A flat aluminium rod, 2 mm thick with a reamed 3 mm eye, bends the end link of a prosthetic finger. It lies between two nylon lugs, each 3.5 mm thick and 2.4 mm apart, whose holes can be reamed to suit, up to 3.5 mm. The pin that joins them must turn freely in the nylon through about 105 degrees at every grip, carry 290 N, and stay in without clips, as in the fist the lugs lie between the cheeks of the finger's first link, 1 mm or less from them. It can only be put in from one side. There is no lubrication; 600 pins a year.

The pin has to be fast in one piece and free in the other. I press it into the metal rod, as nylon would creep and let go.

A plain pin's tight band would scrape through the first lug on its way in. So the pin is stepped: 2.96 mm at the leading end, a 3.02 mm band for the rod's eye, and 3.46 mm behind it. The band passes freely through the larger lug hole, and the shoulder stops on the rod when the pin is home.

At 9.4 mm it ends flush with the lugs. Each lug carries 145 N over at least 3.2 x 2.96 mm, the lug's 3.5 mm less the leading end's 0.3 mm chamfer, which is 15.3 MPa on the nylon. It is turned from 420 stainless, hardened and ground, since a smooth hard journal wears dry nylon least.

The model, in build123d:

```python
"""Rod pin."""

from build123d import *

RUN, PRESS, LEAD_IN = 0.04, 0.02, 0.3
PIVOT_D = 3
PIN_D = 2
DRIVE_PIN_D = 2.5
ROD_PIN_D = 3
PIN_STEP = 0.5
PROXIMAL_W = 16.8
FORK_W = 11.4
ROD_LUG_W = 9.4
ROD_T = 2
LINK_W = 4
SHORT_PIN_L = 6.8
HORN_PIN_L = 7
DRIVE_PIN_L = 12.5
LONG_PIN_L = 14.8
THUMB_HEAD_D = 5.2
THUMB_HEAD_H = 0.9
HOUSING_W = 15
NUT_SLOT = 4.2
WISHBONE_W = 10
THUMB_TONGUE = 8
THUMB_EARS = 14.4


def pin_profile(d, length, band_from, band_to):
    """A hardened pin about z = 0 that runs in reamed holes of d; one band of it is pressed into the piece that holds it."""
    shank, band, half = d - RUN, d + PRESS, length / 2
    tail = [(band, half - 0.2), (band - 0.4, half)] if band_to >= half else [(band, band_to - 0.2), (shank, band_to), (shank, half - 0.2), (shank - 0.4, half)]
    return [(0, -half), (shank - 2 * LEAD_IN, -half), (shank, LEAD_IN - half), (shank, band_from), (band, band_from + 0.2), *tail, (0, half)]


def stepped_pin_profile(d, length):
    """A rod's pin: its band passes freely through the larger of its two bearings, and its shoulder stops on the rod."""
    journal, half = d + PIN_STEP - RUN, length / 2
    return pin_profile(d, length, -ROD_T / 2, length)[:5] + [(d + PRESS, ROD_T / 2), (journal, ROD_T / 2), (journal, half - 0.2), (journal - 0.4, half), (0, half)]


PINS = {
    "finger": pin_profile(PIVOT_D, PROXIMAL_W, FORK_W / 2 + 0.1, PROXIMAL_W),
    "short": pin_profile(PIN_D, SHORT_PIN_L, NUT_SLOT / 2, SHORT_PIN_L),
    "horn": stepped_pin_profile(PIN_D, HORN_PIN_L),
    "rod": stepped_pin_profile(ROD_PIN_D, ROD_LUG_W),
    "drive": pin_profile(DRIVE_PIN_D, DRIVE_PIN_L, -LINK_W / 2, LINK_W / 2),
    "anchor": pin_profile(DRIVE_PIN_D, WISHBONE_W, NUT_SLOT / 2, WISHBONE_W),
    "long": pin_profile(DRIVE_PIN_D, LONG_PIN_L, LONG_PIN_L / 2 - 2.8, LONG_PIN_L),
    "yoke": pin_profile(PIVOT_D, HOUSING_W, WISHBONE_W / 2 + 0.2, HOUSING_W),
    "thumb": pin_profile(PIVOT_D, THUMB_EARS, THUMB_TONGUE / 2 + 0.5, THUMB_EARS)[:-3] + [
        (PIVOT_D + PRESS, THUMB_EARS / 2), (THUMB_HEAD_D, THUMB_EARS / 2), (THUMB_HEAD_D, THUMB_EARS / 2 + THUMB_HEAD_H - LEAD_IN),
        (THUMB_HEAD_D - 2 * LEAD_IN, THUMB_EARS / 2 + THUMB_HEAD_H), (0, THUMB_EARS / 2 + THUMB_HEAD_H)],
}
profile = PINS["rod"]

with BuildPart() as piece:
    with BuildSketch(Plane.XZ):
        with BuildLine():
            Polyline([(d / 2, z) for d, z in profile], close=True)
        make_face()
    revolve(axis=Axis.Z)

result = piece.part
```
